When a toy car tips onto its tail or lands on its roof, one small roller at the back keeps it moving. Design that roller. The datum is its axis, at mid-width.

- Turns freely on a fixed steel pin, Ø2 mm.
- Sits in a slot 5.8 mm wide whose front wall is 6.7 mm from the axis.
- Must reach the ground before the plates beside it, whose edges stand 4.6 mm above and 4.7 mm behind the axis.
- Carries up to the car's weight, 5.4 N, at 1.6 m/s over floors and dusty paving, in short bursts.
- No lubrication after assembly.

It has to stand proud of plates 4.7 mm from the axis and still clear a wall at 6.7 mm, so the radius is 6.2 mm: 1.5 mm proud, 0.5 mm clear.

The roller runs dry on steel, which suits acetal. At 5.4 N the bore sees 5.4 / (2 × 5.4) = 0.5 MPa and slides at 1.6 × 2 / 12.4 = 0.26 m/s, which is acceptable for short bursts. The bore is 2.15 mm, for 0.15 mm of play.

It is injection moulded and parts at mid-width, with 1° of draft each way on the rim. A solid disc would sink and take longer to cool, so a 1.4 mm web joins a 1.3 mm rim to a 4.4 mm hub. The hub stands 0.1 mm proud on both sides and takes the side thrust close to the pin, where it drags least. Its 5.4 mm length leaves 0.2 mm on each side of the slot.

CAD program (FreeCAD, mm):

```python
"""Wing roller. Rim, web and hub; the hub stands proud and takes the thrust."""

import FreeCAD as App
import Part
from FreeCAD import Vector
from math import radians, tan

DRAFT = 1.0
RUNNING_BORE = 2.2
WEB_T = 1.4
WING_ROLLER_R = 6.2
WING_ROLLER_W = 5.2
WING_ROLLER_RIM = 1.3
WING_ROLLER_HUB_D = 4.4


def lean(height, draft=DRAFT):
    return abs(height) * tan(radians(draft))


def turned(profile):
    """Revolves a half section (r, z) about z."""
    points = [Vector(r, 0, z) for r, z in profile]
    face = Part.Face(Part.makePolygon(points + points[:1]))
    return face.revolve(Vector(0, 0, 0), Vector(0, 0, 1), 360)


def bore(shape, d, start, end, lead):
    """A cored hole from its mouth at height start, with a lead-in."""
    depth = lead * 1.2
    hole = Part.makeCylinder(d / 2, end - start, Vector(0, 0, start))
    mouth = Part.makeCone(d / 2 + lead, d / 2 + lead - depth, depth, Vector(0, 0, start))
    return shape.cut(hole).cut(mouth)


half, hub, rim = WING_ROLLER_W / 2, WING_ROLLER_HUB_D / 2, WING_ROLLER_R - WING_ROLLER_RIM
side = [(WING_ROLLER_R - lean(half), half), (rim, half), (rim - 0.1, WEB_T / 2), (hub + 0.1, WEB_T / 2), (hub, half + 0.1), (0, half + 0.1)]
part = turned([(WING_ROLLER_R, 0), *side, *[(r, -z) for r, z in reversed(side)]])

# outer corners of the rim
corners = [e for e in part.Edges
           if isinstance(e.Curve, Part.Circle)
           and e.Curve.Radius > rim + 0.1
           and abs(abs(e.Curve.Center.z) - half) < 0.01]
part = part.makeFillet(0.4, corners)
part = bore(part, RUNNING_BORE - 0.05, -half - 0.1, half + 0.1, lead=0.2)

result = part
Part.show(result)
```
